- Carries the gearmotor that turns a climbing robot's drive screw, in line with the screw.
- Datum: the screw's axis; "in" means toward the trunk.
- Motor: 37 mm in diameter and 160 g, its centre 7 mm out from the datum. A 12 mm boss surrounds its shaft, which lies on the datum. Six M3 threads, evenly spaced on a 31 mm circle about the motor's centre, one of them straight in from it, take no more than 3 mm of screw.
- Frame: a flat flange at right angles to the screw, with two M3 bolts 19 and 27 mm in, and two 2 mm locating pins at ±6 mm, 28 mm in.
- Two other motors, 33 mm in diameter, pass through this plane at ±24 mm, 22 mm in.
- The coupling to the screw accepts 1 mm out of line and passes no thrust.
- Torque 0.18 N m.
- Make 50 a year.

With no thrust to carry, a flat plate is enough. It is laser cut from 3.18 mm aluminium 5052. The holes for motor screws and pins lie close to the rim and are drilled in one jig.

The outline follows its neighbours. A disc of 38 mm diameter backs the motor. A tongue 19.05 mm wide runs from it to the frame bolts, with a 17 mm radius bite on each side that clears the other motors by 0.5 mm. That leaves a neck of 14 mm.

At the nearer frame bolt 11 mm of metal remains. The motor's 1.6 N hangs 26 mm from there: 1.6 × 26 / 18.7 = 2 MPa. Stiffness is ample.

Three of the six motor threads are used. An M3x6 screw through this thickness enters 2.8 mm, inside the limit of 3 mm.

The hole for the boss is 12.3 mm. It leaves 0.15 mm all round, less than the 0.2 mm round the screws, so this hole and the two pins set the motor's place. The coupling takes up what error is left.

The model, in build123d:

```python
"""Spine motor bracket. The screw's axis stands at x = 0, y = 16, and +y points in; the frame's flange lies against z = 0, the motor against the other face."""

import math
from build123d import *

BAR_W = 19.05
BAR_T = 3.18
M3_CLEAR = 3.4
LEG_X, LEG_Y = 28.5, 38
GEARBOX_D = 33
SHAFT_OFF = 4.5
MOTOR_X = LEG_X - SHAFT_OFF
FRAME_BOLTS_Y = (35, 43)
DOWEL_D = 2
DOWEL_X = 6
DOWEL_Y = 44
PLATE_T = 3
STANDOFF, ARM_SPACER = 6, 12
ARM_Y = PLATE_T + STANDOFF
ARM_BACK = ARM_Y + BAR_T
BACK_Y = ARM_BACK + ARM_SPACER
NUT_AF = 10
SCREW_Y = BACK_Y - BAR_T - NUT_AF / 2
SPINE_D = 37
SPINE_OFF = 7
SPINE_BOSS_D = 12
SPINE_RING = 31
SPINE_BOLT_TURNS, SPINE_RIM = (30, 150, 270), 0.5
FRAME_HOLES = [(0, y) for y in FRAME_BOLTS_Y]
DOWEL_HOLES = [(side * DOWEL_X, DOWEL_Y) for side in (1, -1)]
SPINE_HOLES = [(SPINE_RING / 2 * math.cos(math.radians(a)), SCREW_Y - SPINE_OFF + SPINE_RING / 2 * math.sin(math.radians(a))) for a in SPINE_BOLT_TURNS]

with BuildPart() as bracket:
    with BuildSketch():
        with Locations((0, SCREW_Y - SPINE_OFF)):
            Circle(SPINE_D / 2 + SPINE_RIM)
        with Locations((0, LEG_Y + BAR_W / 2)):
            Rectangle(BAR_W, LEG_Y, align=(Align.CENTER, Align.MAX))
        with Locations((0, LEG_Y)), GridLocations(2 * MOTOR_X, 0, 2, 1):
            Circle(GEARBOX_D / 2 + SPINE_RIM, mode=Mode.SUBTRACT)  # room for the leg motors
    extrude(amount=BAR_T)
    with Locations((0, SCREW_Y)):
        Hole(SPINE_BOSS_D / 2 + 0.15)
    with Locations(*FRAME_HOLES, *SPINE_HOLES):
        Hole(M3_CLEAR / 2)
    with Locations(*DOWEL_HOLES):
        Hole(DOWEL_D / 2)

result = bracket.part
```
